Please design the glazing for the machine's plain doors. It must let the operator watch the welding and stop sparks and hands.

The door frame is aluminium and is assembled around the glazing. The clear opening is 486 x 791 mm. All round it runs a groove 5.4 mm wide and 8.5 mm deep, so it measures 503 x 808 mm from groove floor to groove floor.

Doors are put together at about 20 °C, and the shop can reach 40 °C. Someone may push the middle with 50 N. It must not shatter or leave its groove. Three per machine, 120 a year.

Polycarbonate, because it is clear and doesn't shatter. It is routed from 5 mm sheet with the protective film left on, and the groove leaves 0.4 mm over its thickness.

The pane is 502 x 807 mm. That puts 8 mm of it in the groove on each side with 0.5 mm to spare. Polycarbonate grows about 0.045 mm per metre and kelvin more than aluminium, so 20 K over 807 mm takes 0.7 mm of the 1 mm available. A pane cut to the groove floors would bow.

A 50 N push bends the middle by about 7 mm. That draws the edges in by a few tenths of a millimetre, far less than the 8 mm held.

The groove holds all four edges, so the pane has no holes where cracks could start.

The model, in build123d:

```python
"""Pane."""

import math
from build123d import *

STAND, HANG = (Align.CENTER, Align.CENTER, Align.MIN), (Align.CENTER, Align.CENTER, Align.MAX)
CUT = Mode.SUBTRACT


def span(middle, width):
    return middle - width / 2, middle + width / 2


class Block:
    """A piece's outer faces in the machine. The piece is built around its middle, and `at` puts it there."""

    def __init__(self, xs, ys, zs):
        self.xs, self.ys, self.zs = xs, ys, zs
        (self.x0, self.x1), (self.y0, self.y1), (self.z0, self.z1) = xs, ys, zs
        self.x, self.y, self.z = sum(xs) / 2, sum(ys) / 2, sum(zs) / 2
        self.size = self.dx, self.dy, self.dz = self.x1 - self.x0, self.y1 - self.y0, self.z1 - self.z0
        self.at = Pos(self.x, self.y, self.z)


FLAT = "ISO10642"
G_EIGHTH = 9.73  # ISO 228 pipe thread G1/8
PITCH = {3: 0.5, 4: 0.7, 5: 0.8, 6: 1, 8: 1.25, G_EIGHTH: 0.907, 10: 1.5, 12: 1.75, 16: 2}
TAP_DRILL = {3: 2.5, 4: 3.3, 5: 4.2, 6: 5, 8: 6.8, 10: 8.5, 12: 10.2, 16: 14}
CLEAR = {3: 3.4, 4: 4.5, 5: 5.5, 6: 6.6, 8: 9, 10: 11}
COUNTERBORE = {3: 6.5, 4: 8, 5: 10, 6: 11, 8: 15, 10: 18}
FLAT_HEAD = 2.24  # countersunk head, in diameters
DRILL_POINT = 0.3  # of a 118 degree drill, in diameters
WIDTH, ROOF_Z = 1280, 1675
POST = 70
RAIL = 40
INNER_X = WIDTH / 2 - POST
MID_Z = 720
TOP_Z = ROOF_Z - RAIL / 2
GAP = 2
PANE_T = 5
DOOR_W, DOOR_H, DOOR_T, DOOR_BAR = INNER_X - 2 * GAP, TOP_Z - RAIL / 2 - MID_Z - RAIL - 2 * GAP, 20, 40
GLAZING_DEEP = 8.5
GLAZING_PLAY = 0.5
IN_SLOT = GLAZING_DEEP - GLAZING_PLAY
PANE_W, PANE_H = DOOR_W - 2 * (DOOR_BAR - IN_SLOT), DOOR_H - 2 * (DOOR_BAR - IN_SLOT)
PANE = Block(span(0, PANE_W), span(DOOR_T / 2, PANE_T), span(0, PANE_H))


def seen_from(at, places, down=0):
    return Locations(*(at.inverse() * place * Pos(0, 0, -down) for place in places))


def drilled(d, depth):
    """A blind hole with the drill's point, at each open location."""
    Cylinder(d / 2, depth, align=HANG, mode=CUT)
    with Locations((0, 0, -depth)):
        Cone(0, d / 2, DRILL_POINT * d, align=HANG, mode=CUT)


def pierce(at, *patterns, d=None):
    """Clearance holes, with the counterbores or countersinks of their heads."""
    for s in patterns:
        with seen_from(at, s.local):
            Cylinder((d or CLEAR[s.d]) / 2, s.grip, align=HANG, mode=CUT)
            if s.kind == FLAT:
                Cone(s.d / 2, FLAT_HEAD * s.d / 2, (FLAT_HEAD - 1) * s.d / 2, align=HANG, mode=CUT)
            if s.sink:
                Cylinder(COUNTERBORE[s.d] / 2, s.sink, align=STAND, mode=CUT)


def tap(at, *patterns, through=None, pilot=None):
    """Tapped holes: through so much metal, or blind, 1.5 pitches deeper than the screw reaches and drilled two pitches further."""
    for s in patterns:
        depth = s.length - s.grip + math.ceil(1.5 * PITCH[s.d])
        with seen_from(at, s.local, s.grip):
            Cylinder(s.d / 2, through or depth, align=HANG, mode=CUT)
            if not through:
                drilled(TAP_DRILL[s.d], pilot or math.ceil(depth + 2 * PITCH[s.d]))


block = PANE
clear = ()
tapped = ()
edge = 0

with BuildPart() as piece:
    Box(*block.size)
    if edge:
        chamfer(piece.edges().filter_by(Axis.Z), edge)
    pierce(block.at, *clear)
    tap(block.at, *tapped)

result = piece.part
```
